Diners and waiters lift this tray off a delivery robot with up to 10 kg of dishes on it. It lies loose in a shelf 397 mm wide and 442 mm long with slightly bowed ends. The shelf's recess is 366 × 427 mm, 5 mm deep, with round corners; in the middle of each end an open notch, 104 mm wide, reaches 28 mm in from the shelf's edge, so that fingers can come from below. Four screw heads, 7.6 mm across, stand 2.2 mm high on the recess's floor, 170 mm to each side of its middle, 37 mm behind it and 43 mm ahead. The next shelf's bracket hangs 181 mm above this shelf's top, and 150 mm must stay clear over the tray. Dishes need a flat of at least 350 × 280 mm. The tray comes back at 80 °C from the dishwasher and must still drop into a shelf at 20 °C. Three to a robot, 3,000 a year.

PP stands the dishwasher, food and knocks, and injection moulding makes the rim and handles in one shot.

Heat sets the outline. PP grows about 0.15 mm per metre and kelvin, so 421 mm that are 60 K warmer gain 3.8 mm, 1.9 at each end. Moulding scatters the tray's length by about 0.8 mm and the recess's by 0.4 mm. With only 2 mm of play all round, a tray at 80 °C is at worst 1 mm too long to drop home. The body is therefore 361 × 421 mm: of its 6 mm of play in length, heat and scatter take 5 mm, and of its 5 mm in width 4.3 mm.

At both ends a handle 100 mm wide reaches out over the shelf's notch to the shelf's edge, where fingers can get under it. 

The tray is 17 mm high, so its rim stands 12 mm above the shelf: enough to stop a sliding plate, and 169 mm stay clear. The rim is hollow underneath, with 2.5 mm walls, which stiffens the tray when it is carried and avoids thick sections that would sink. The flat's corners follow the tray's, so that the hollow is nearly 3 mm wide even at its top, and the mould's steel there isn't too thin. The 10 kg set the rim's height. Held by its handles, the tray is a beam 420 mm long. With a rim only 6 mm above the shelf, its second moment of area is 7,600 mm⁴ at best, and in PP of 1,300 MPa it sags 5 × 100 × 420³ / (384 × 1,300 × 7,600) = 10 mm. That tilts the dishes near its ends by 4°, enough to spill a full soup bowl. With 12 mm it has 22,000 mm⁴ at best and sags 5 × 100 × 420³ / (384 × 1,300 × 22,000) = 3.4 mm. That is a tilt of 1.5°, at which the soup in a bowl 200 mm across rises 100 × tan 1.5° = 3 mm at the edge, not 7. The flat is 400 mm long and 320 mm wide at its narrowest, where the rim widens into side grips. Their hollow also clears the shelf's screw heads, so it must stay free of ribs there.

The part in build123d (millimetres):

```python
"""Tray."""

import math
from functools import cache
from build123d import *

WALL = 3
SHELF_W, SHELF_L, SHELF_H, SHELF_BOW, SHELF_CORNER = 397, 442, 8, 500, 85
TRAY_W, TRAY_L, TRAY_CORNER, TRAY_RIM, TRAY_WALL = 361, 421, 66, 12, 2.5  # drops home at 80 degrees; the rim is high enough to carry 10 kg
TRAY_USE_L, TRAY_USE_W, TRAY_END_W, TRAY_GRIP_L, TRAY_GRIP_BLEND = 400, 320, 340, 150, 45
HANDLE_W = 100
SIDES = (-1, 1)


def draw(outline, way, length, draft=0.0, mode=Mode.ADD):
    """Extrudes an outline the given way; it narrows by draft as it goes."""
    face = outline.face()
    extrude(face if face.normal_at().dot(Vector(way)) > 0 else -face, amount=length, taper=draft, mode=mode)


def slab(outline, z, height, draft=0.0, mode=Mode.ADD):
    """An outline in plan, drawn up from z."""
    draw(Pos(0, 0, z) * outline, (0, 0, 1), height, draft, mode)


def bowed(w, l, corner, bow=SHELF_BOW):
    """Straight sides, bowed ends and round corners."""
    x = w / 2 - corner
    y = l / 2 - bow + math.sqrt((bow - corner) ** 2 - x * x)
    meet = (x * bow / (bow - corner), l / 2 - bow + (y - l / 2 + bow) * bow / (bow - corner))
    with BuildSketch() as outline:
        with BuildLine():
            for s in SIDES:
                Line((s * w / 2, -s * y), (s * w / 2, s * y))
                RadiusArc((s * w / 2, s * y), (s * meet[0], s * meet[1]), -corner)
                ThreePointArc((s * meet[0], s * meet[1]), (0, s * l / 2), (-s * meet[0], s * meet[1]))
                RadiusArc((-s * meet[0], s * meet[1]), (-s * w / 2, s * y), -corner)
        make_face()
    return outline.sketch


def tray_floor(grow):
    """The flat that dishes stand on; it narrows where the rim widens into grips."""
    grip, end = TRAY_USE_W / 2 + grow, TRAY_END_W / 2 + grow
    a, b = TRAY_GRIP_L / 2, TRAY_GRIP_L / 2 + TRAY_GRIP_BLEND
    with BuildSketch() as floor:
        add(bowed(2 * end, TRAY_USE_L + 2 * grow, TRAY_CORNER - 10 + grow, SHELF_BOW + grow))  # the rim's hollow stays wide at the corners
        for s in SIDES:
            with BuildLine():
                Line((s * grip, -a), (s * grip, a))
                for t in SIDES:
                    half = TangentArc((s * grip, t * a), (s * (grip + end) / 2, t * (a + b) / 2), tangent=(0, t))
                    TangentArc(half @ 1, (s * end, t * b), tangent=half % 1)
                Line((s * end, -b), (s * end, b))
            make_face(mode=Mode.SUBTRACT)
    return floor.sketch


TRAY_H = TRAY_RIM + SHELF_H - WALL


def tray_body(inset, z, height):
    """At both ends the rim reaches out to the shelf's outline and fills its scallop."""
    half = HANDLE_W / 2 - inset
    with BuildSketch() as strip:
        Rectangle(2 * half, 2 * SHELF_L)
    with BuildPart() as part:
        slab(bowed(SHELF_W - 2 * inset, SHELF_L - 2 * inset, SHELF_CORNER - inset, SHELF_BOW - inset), z, height, 3)
        slab(strip.sketch, z, height, 3, Mode.INTERSECT)
        slab(bowed(TRAY_W - 2 * inset, TRAY_L - 2 * inset, TRAY_CORNER - inset, SHELF_BOW - inset), z, height, 3)
        for corners, r in ((slice(4, None), 5 - inset), (slice(4), 3 + inset)):
            upright = part.edges().filter_by(lambda e: abs(abs(e.center().X) - half) < 1 and e.bounding_box().size.Z > height / 2)
            fillet(upright.sort_by(lambda e: abs(e.center().Y))[corners], r)
    return part.part


@cache
def tray_outside():
    """z = 0 is the tray's underside."""
    with BuildPart() as part:
        add(tray_body(0, 0, TRAY_H))
        slab(tray_floor(0), TRAY_WALL, TRAY_H, -8, Mode.SUBTRACT)
        fillet(part.edges().group_by(Axis.Z)[-1], 2)
    return part.part


@cache
def tray_room():
    """The rim is hollow underneath."""
    with BuildPart() as part:
        add(tray_body(TRAY_WALL, -1, TRAY_H - TRAY_WALL + 1))
        slab(tray_floor(TRAY_WALL - 0.3), -2, TRAY_H + 1, -6, Mode.SUBTRACT)
    return part.part


with BuildPart() as part:
    add(tray_outside())
    add(tray_room(), mode=Mode.SUBTRACT)

result = part.part
```
